Gas enters a cleanroom vacuum pump through this part, which ends upward in a KF50 face to ISO 2861 and carries a 5 kg foreline. Measured down from that face, the cabinet's top lies at 25 mm, with a 65 mm hole, and a socket in the pump's iron casting begins at 30 mm: a 62 mm bore to a shoulder at 40 mm, an M58 × 1.5 thread for the next 15 mm, and a ledge at 58 mm round the 50 mm gas way. A loose screen, 56 mm across and 0.5 mm thick, lies on the ledge and must be kept there; the joint has to hold 0.01 mbar, and 1,000 parts are needed a year.

The foreline's weight should go into the casting, so the part screws down until its shoulder seats metal to metal. The seal is therefore a radial one: a groove in the 61.9 mm body squeezes a 2.5 mm cord by 22% against the socket's bore.

I turn it from hollow 304 bar and passivate it, so that the KF face needs no coating that could wear or flake. Behind the rim the neck is 56 mm for the first 16 mm, which leaves room for the clamp. Four flats, 57 mm across, follow down to 25 mm, so a spanner reaches them above the cabinet.

The thinnest wall, 2.9 mm, is at the thread's relief. If the foreline's 49 N pulled sideways at the face, the stress there would be 49 × 43 / 6,060 = 0.35 MPa. Below the thread a 56 mm nose ends 0.1 mm above the screen, and keeps it in place without crushing it.

The model, in CadQuery:

```python
"""Inlet flange. KF50, ISO 2861, drawn face down. Its thread is drawn as a plain cylinder."""

from math import radians, tan
import cadquery as cq

INLET_Z = 325
INLET_BODY_D = 62
INLET_BORE = 50
INLET_NECK_D, INLET_NECK_L, INLET_FLATS, INLET_FLATS_L = 56, 16, 57, 9
INLET_SEAT_Z = 285
INLET_THREAD = 58
INLET_THREAD_L = 12
INLET_NOSE_D = 56
INLET_NOSE_L = 5.4
KF_RIM, KF_RECESS = 3, 2.5  # ISO 2861
EDGE_BREAK = 0.3
RELIEF_W = 3
RELIEF_DEPTH = 1.1


def turn(*profile):
    """Revolves a closed profile of (diameter, z) about Z."""
    points = [(d / 2, z) for d, z in profile]
    return cq.Workplane("XZ").polyline(points).close().revolve(360, (0, 0, 0), (0, 1, 0))


def ring(bore, outside, z0, z1):
    return turn((bore, z0), (outside, z0), (outside, z1), (bore, z1))


def kf_flange(outside, recess, tube, bore):
    """Profile of an ISO 2861 flange, from its bore round to its tube; the face is at z = 0 and the tube rises."""
    edge, back = EDGE_BREAK, tan(radians(15))
    return ((bore, KF_RECESS + edge), (bore + 2 * edge, KF_RECESS), (recess, KF_RECESS), (recess, edge), (recess + 2 * edge, 0),
            (outside - 2 * edge, 0), (outside, edge), (outside, KF_RIM - edge), (outside - 2 * edge, KF_RIM + edge * back),
            (tube, KF_RIM + (outside - tube) / 2 * back))


body, seat, shoulder = INLET_BODY_D - 0.1, INLET_Z - INLET_SEAT_Z, INLET_NECK_L + INLET_FLATS_L
nose, end = seat + INLET_THREAD_L, seat + INLET_THREAD_L + INLET_NOSE_L

part = turn(*kf_flange(75, 52.2, INLET_NECK_D, INLET_BORE), (INLET_NECK_D, INLET_NECK_L), (body, INLET_NECK_L + 2), (body, seat),
            (INLET_THREAD, seat), (INLET_THREAD, nose - 1), (INLET_NOSE_D, nose), (INLET_NOSE_D, end), (INLET_BORE, end))
part = part.cut(ring(INLET_THREAD - 2 * RELIEF_DEPTH, INLET_THREAD + 1, seat, seat + RELIEF_W))
part = part.cut(ring(58.1, body + 1, seat - 6.7, seat - 3.3))  # O-ring

# spanner flats
flats = (
    cq.Workplane("XY", origin=(0, 0, INLET_NECK_L))
    .rect(INLET_BODY_D + 10, INLET_BODY_D + 10)
    .rect(INLET_FLATS, INLET_FLATS)
    .extrude(INLET_FLATS_L)
)
part = part.cut(flats)

# breaks the edge of each flat's shoulder
edge_break = turn(
    (body - 2 * EDGE_BREAK, shoulder), (body + 2 * EDGE_BREAK, shoulder), (body + 2 * EDGE_BREAK, shoulder + 2 * EDGE_BREAK)
).cut(cq.Workplane("XY").box(INLET_FLATS, INLET_FLATS, seat, centered=(True, True, False)))
part = part.cut(edge_break)

result = part
```
